The reflector that a laser uses to find a transfer car hangs on a small frame of 40 mm wide tubes, and one side of that frame is still missing. The piece stands between a lower cross tube, whose top is the datum, and an upper one whose underside is 275 mm higher, and it takes one edge of a 4 mm aluminium panel of about 1 kg with M5 screws at 25 and 260 mm. The panel must not rattle or tilt when the car brakes; the frame is painted and works from -30 to +40 °C, and 150 are needed a year.

Strength hardly matters with a 1 kg panel; a stiff corner and a good thread do. I use S235 hollow section, 40 × 40 × 5 mm, sawn square to 275 mm and welded between the two cross tubes. Its faces lie flush with theirs, so the panel finds one flat plane, and the closed section resists twisting.

The wall is chosen for the screws. At 5 mm it gives an M5 thread about six turns, so the panel needs no nuts inside a tube that is closed at both ends once welded. The two threads, 25 and 260 mm from the lower end, go through the front wall only, and the other three walls stay whole.

The model, in OpenSCAD:

```openscad
// Short upright.

$fn = 96;

UP = 40;
UP_T = 5;
UP_RAIL_Z = 860;
UP_HEAD_Z = 1175;
PANEL_SCREW_Z = [925, 1160];
PANEL_SCREW_D = 5;
eps = 0.1;

z0 = UP_RAIL_Z + UP;
z1 = UP_HEAD_Z;

module rounded_rectangle(w, h, r) {
    offset(r = r)
        square([w - 2 * r, h - 2 * r], center = true);
}

// EN 10219 hollow section, corners of twice the wall.
module hollow(w, h, wall) {
    difference() {
        rounded_rectangle(w, h, 2 * wall);
        rounded_rectangle(w - 2 * wall, h - 2 * wall, wall);
    }
}

difference() {
    linear_extrude(height = z1 - z0)
        hollow(UP, UP, UP_T);

    // panel screws, through the +x wall only
    for (z = PANEL_SCREW_Z)
        translate([0, 0, z - z0])
            rotate([0, 90, 0])
                cylinder(d = PANEL_SCREW_D, h = UP / 2 + eps);
}
```
